A dust bin's door, hinged on a 2.5 mm pin, must be swung open through 105 degrees by a spring that still pushes slightly at the end. Measured from the pin's axis, the spring has 21.9 mm of room along the pin and a 5.3 mm round cradle about it; one end can bear on a fixed shelf 3.6 mm below the pin, on the tube's side, and the other on a wall of the closed door 3.6 mm behind the pin, between 4.3 and 6.5 mm above it. Dust, rinsing water and 5,000 openings are expected, and 100,000 springs a year.

A torsion coil round the pin uses room that the hinge already has. I wind it from 0.9 mm stainless 301 wire, which stands the rinsing.

The coil is 4.9 mm outside and 3.1 mm inside, so it turns freely both in the cradle and on the pin. About 20 turns fill 21 mm of the length. That many turns make it soft, at 190,000 × 0.9⁴ / (64 × 4 × 20.2) = 24 N·mm per radian. Wound up by 115 degrees with the door shut, it gives 48 N·mm, and the last 10 degrees still push at the open stop. Bending stress is 32 × 48 / (π × 0.9³) = 670 MPa, modest for this wire.

Both legs are straight and leave the coil at a tangent, 4.8 mm long on the shelf and 6.2 mm on the door, so a simple wire former makes them.

The model, in FreeCAD:

```python
"""Door spring, drawn as it sits with the door shut, already wound up by 115 degrees.

Form it with 115 degrees less coil: 7149 degrees between the legs instead of 7264, and just under 5 mm outside.
Z is the pin's axis, and the coil starts at Z = 0 with the leg that bears on the shelf.
"""

import math

import FreeCAD as App
import Part
from FreeCAD import Vector

LEAN = (15, 11)
DOOR_SPRING = dict(wire=0.9, radius=2, pitch=1, wound=20 * 360 + 90 - sum(LEAN), legs=(4.8, 6.2))


def torsion_path(radius, pitch, wound, legs):
    """A coil about Z between two straight legs."""
    coil = Part.makeHelix(pitch, pitch * wound / 360, radius).Edges[0]
    start, end = coil.valueAt(coil.FirstParameter), coil.valueAt(coil.LastParameter)
    angle = math.radians(wound)
    heading = Vector(-math.sin(angle), math.cos(angle), 0)
    return Part.Wire(
        [
            Part.makeLine(Vector(radius, -legs[0], 0), start),
            coil,
            Part.makeLine(end, end + heading * legs[1]),
        ]
    )


def torsion_spring(wire, radius, pitch, wound, legs):
    path = torsion_path(radius, pitch, wound, legs)
    profile = Part.Wire([Part.makeCircle(wire / 2, Vector(radius, -legs[0], 0), Vector(0, 1, 0))])
    return path.makePipeShell([profile], True, False, 0)


result = torsion_spring(**DOOR_SPRING)
Part.show(result)
```
